- Job: the metal anchor in the lower end of a porcelain post, to which a fuse's hinge is bolted.
- Datum: the porcelain's end face, on the post's axis.
- Socket: 41 mm bore, 48 mm deep, grooved and sanded, filled with cement around the insert.
- Hinge seat: flat, 13.5 mm outside the end face. A jig holds it there while the porcelain's length scatters by up to 6 mm either way.
- Two M8 screws, 9.5 mm each side of the axis, reach 12.5 mm past the seat.
- Worst load: 2 kN along the post, 137 mm off its axis, for milliseconds. It must neither turn nor pull out.
- Outdoors for decades, -40 to +40 °C.
- 20,000 a year.

The insert has to resist turning, pulling and 274 N m of bending, all through cement. Hexagon bar in mild steel, 32 mm across flats, can't turn in its bed and needs no milling. Its corners leave 2 mm of cement in the 41 mm socket.

It is 53.5 mm long: 13.5 mm outside and 40 mm inside. That leaves an 8 mm bed at the bottom, enough for 6 mm of scatter. Over 40 mm the bending presses the cement with about 6 x 274,000 / (32 x 40²) = 32 MPa at the ends. In a porcelain 6 mm short only 34 mm is inside, and the pressure is 6 x 274,000 / (32 x 34²) = 44 MPa, which the cement must bear.

Two turned grooves, 5 mm wide and down to 28 mm diameter, key it against pulling out. They sit near the inner end, clear of the screw holes.

The load pries the rear screw with about 8 kN. The M8 threads are 16 mm deep, so all 12.5 mm of screw engages. Sawing, facing, grooving and drilling are all it needs before galvanising; the threads are tapped afterwards, so that zinc doesn't clog them.

The part in build123d (millimetres):

```python
"""Lower insert, seat uppermost. Its inner end is on z = 0; the porcelain's end face is at z = 40."""

from build123d import *

UP = (Align.CENTER, Align.CENTER, Align.MIN)
POST_Z = 38
SOCKET_D = 41
INSERT_AF, INSERT_L = 32, 40  # the hexagon can't turn; the bed under it takes up the porcelain's scatter in the cementing jig
KEY_D, KEY_W, KEY_Z = 28, 5, (4, 13)  # grooves that key the cement
BOLT_U = (-9.5, 9.5)
BOLT_DEPTH = 16
HINGE_T = 2.5
HINGE_FLOOR = 14
BUS_T = 3
BOTTOM_Z = HINGE_FLOOR + HINGE_T + BUS_T  # top of the copper terminal strip, clamped between hinge and insert with a plate over it
PLATE_T = 5


def ring(bore, outside, length):
    with BuildPart() as part:
        Cylinder(outside / 2, length, align=UP)
        Hole(bore / 2)
    return part.part


LOWER_PROUD = POST_Z - BOTTOM_Z - PLATE_T
proud = LOWER_PROUD
drilled = True

with BuildPart() as part:
    with BuildSketch():
        RegularPolygon(INSERT_AF / 2, 6, major_radius=False)
    extrude(amount=INSERT_L + proud)
    with Locations(*[(0, 0, z) for z in KEY_Z]):
        add(ring(KEY_D, SOCKET_D, KEY_W), mode=Mode.SUBTRACT)
    if drilled:
        with Locations(*[(u, 0, INSERT_L + proud) for u in BOLT_U]):
            Hole(4, BOLT_DEPTH)
            Hole(3.4, BOLT_DEPTH + 4)

result = part.part
```
